The barrel joins a press cylinder's foot to its bearing housing and stops the ram from turning. Datum: axis, lower end.

- Ends: spigots for 73 mm seats, 6 mm long below and 5 mm above; M8 screws on a 68 mm square, entering 24 mm below and 18 mm above.
- Length inside: 18 mm for the lower stop, 200 mm travel, 50 mm moving group, 25 mm for the upper stop.
- Moving group: 70 mm across, with two 11.7 mm bronze lugs, front and rear, 79 mm over their tips and 20 mm long. A magnet arm (right, 38.5 mm out) and a nipple (left, 37 mm out) also pass.
- Three magnetic switches, 5 mm wide and 6 mm deep, adjustable along the right side.
- Left: M36 grease port at 249 mm, 6 mm forward. Rear: M12 breather at 268 mm.

Loads: 12.6 kN pull, 22 N·m torque. 50 a year.

Bore, grooves and switch slots all run the full length, so an extrusion delivers them together. In 6061 aluminium the magnet's field also reaches the switches, which a steel wall would screen.

The length is the sum of what it holds: 18 + 200 + 50 + 25 = 293 mm.

The body is 90 mm square with a 72 mm bore. Beside the port about 3,400 mm² is left, so 12.6 kN gives a mean stress under 4 MPa. The corners have room for M8 threads, 27 mm deep.

Two 12 mm grooves guide the lugs. The torque puts 22 / (2 × 0.038) = 289 N on each. These grooves are extruded small and broached to width from the bored end seats, because extrusion alone is too coarse for 0.3 mm of play. The other two grooves, 14 mm wide, only clear magnet arm and nipple and stay as extruded.

A rib on the right carries two T-slots, with 5.2 mm mouths into which the switches drop anywhere along the stroke.

CAD program (CadQuery, mm):

```python
"""Barrel. Its origin is on the axis at the lower end; +X points to the press's front and +Y to its right."""

import cadquery as cq

SIDES = (1, -1)  # front, then rear
PITCH = {3: 0.5, 4: 0.7, 5: 0.8, 6: 1, 8: 1.25, 10: 1.5, 12: 1.75, 16: 2}
CORE = {3: 2.5, 4: 3.3, 5: 4.2, 6: 5, 8: 6.8, 10: 8.5, 12: 10.2, 16: 14}
CUT_R = 1
EDGE = 0.5
TUBE = 40
CASTER_H = 102
PAD_T = 20
OPENING_H = 422
TOP_T = 8
POST_Z = CASTER_H + PAD_T
SILL_Z = POST_Z + TUBE
LINTEL_Z = SILL_Z + OPENING_H
TOP_Z = LINTEL_Z + TUBE
BENCH_Z = TOP_Z + TOP_T
FRAME_H = 584
FRAME_TOP = BENCH_Z + FRAME_H
OVERTRAVEL = 5
SQUARE, CORNER = 90, 8
FLANGE_T = 30
BARREL_L, BARREL_BORE, GROOVE_W, GROOVE_ACROSS, GROOVE_R, TIE_SQUARE, TIE_THREAD = 293, 72, 12, 80, 0.5, 68, 27
FREE_GROOVE_W = 14
BARREL_SEAT = 73
BARREL_SEAT_L = 7
PORT_D = 36
PORT_X = 6
BREATHER_D = 12
GUIDE_H = 20
NUT_FLANGE_T = 12
HOUSING_SPIGOT = 5
CAP_T = 9.5
CAP_GAP = 0.5  # between the bearing housing's spigot and the bearing cap, which carries the upper stop
TOP_BUMPER_H = 12
TOP_BUMPER_SUNK = 2
SWITCH_T = 6
SWITCH_RIB_W, SWITCH_X, SWITCH_SLOT_W, SWITCH_MOUTH, SWITCH_LIP = 26, 5.5, 6.5, 5.2, 1.5  # two T-slots down the barrel, opposite the port
BARREL_Z = FRAME_TOP + FLANGE_T
HOUSING_Z = BARREL_Z + BARREL_L
CAP_Z = HOUSING_Z - HOUSING_SPIGOT - CAP_GAP - CAP_T
TOP_BUMPER_Z = CAP_Z + TOP_BUMPER_SUNK - TOP_BUMPER_H
NUT_Z = TOP_BUMPER_Z - OVERTRAVEL - NUT_FLANGE_T
GUIDE_Z = NUT_Z - GUIDE_H

PORT_Z = (NUT_Z + NUT_FLANGE_T / 2 + GUIDE_Z + GUIDE_H / 2) / 2  # midway between the moving group's two grease nipples, 16 apart in height, with the ram 5 below its upper stop
BARREL_PORT = (PORT_X, -SQUARE / 2, PORT_Z - BARREL_Z)
BARREL_BREATHER = (-SQUARE / 2, 0, TOP_BUMPER_Z - BARREL_Z)


def rounded(w, h, r, x=0, y=0):
    """A bar as long as the barrel, with rounded corners."""
    return cq.Workplane("XY", origin=(x, y, 0)).rect(w, h).extrude(BARREL_L).edges("|Z").fillet(r)


def guide_grooves():
    """Two opposed grooves keep the ram from turning."""
    return rounded(GROOVE_ACROSS, GROOVE_W, GROOVE_R)


def barrel_way():
    return (
        cq.Workplane("XY")
        .circle(BARREL_BORE / 2)
        .extrude(BARREL_L)
        .union(rounded(FREE_GROOVE_W, GROOVE_ACROSS, GROOVE_R))
        .union(guide_grooves())
    )


def barrel_body():
    """The position switches drop into the rib's two slots, and are set along them."""
    back = SQUARE / 2
    body = (
        cq.Workplane("XY")
        .rect(SQUARE, SQUARE)
        .extrude(BARREL_L)
        .edges("|Z")
        .chamfer(CORNER)
        .union(rounded(SWITCH_RIB_W, 2 * SWITCH_T, CUT_R, y=back))
    )
    slot_h = SWITCH_T - SWITCH_LIP
    for s in SIDES:
        mouth = (
            cq.Workplane("XY", origin=(s * SWITCH_X, back + SWITCH_T / 2, 0))
            .rect(SWITCH_MOUTH, SWITCH_T)
            .extrude(BARREL_L)
        )
        body = body.cut(rounded(SWITCH_SLOT_W, slot_h, GROOVE_R, s * SWITCH_X, back + slot_h / 2)).cut(mouth)
    return body


part = barrel_body().cut(barrel_way())

# a seat with a chamfered mouth at each end
seat = (
    cq.Workplane("XZ")
    .polyline([
        (0, 0),
        (BARREL_SEAT / 2 + EDGE, 0),
        (BARREL_SEAT / 2, EDGE),
        (BARREL_SEAT / 2, BARREL_SEAT_L),
        (0, BARREL_SEAT_L),
    ])
    .close()
    .revolve(360, (0, 0, 0), (0, 1, 0))
)
part = part.cut(seat).cut(seat.mirror("XY").translate((0, 0, BARREL_L)))

# blind threads, drilled three pitches deeper
for end in ("<Z", ">Z"):
    for d, depth in ((8, TIE_THREAD), (CORE[8], TIE_THREAD + 3 * PITCH[8])):
        part = (
            part.faces(end)
            .workplane(origin=(0, 0, 0))
            .rect(TIE_SQUARE, TIE_SQUARE, forConstruction=True)
            .vertices()
            .hole(d, depth)
        )

port = cq.Workplane("XZ", origin=BARREL_PORT).circle(PORT_D / 2).extrude(-SQUARE / 2)
breather = cq.Workplane("YZ", origin=BARREL_BREATHER).circle(BREATHER_D / 2).extrude(SQUARE / 2)

result = part.cut(port).cut(breather)
```
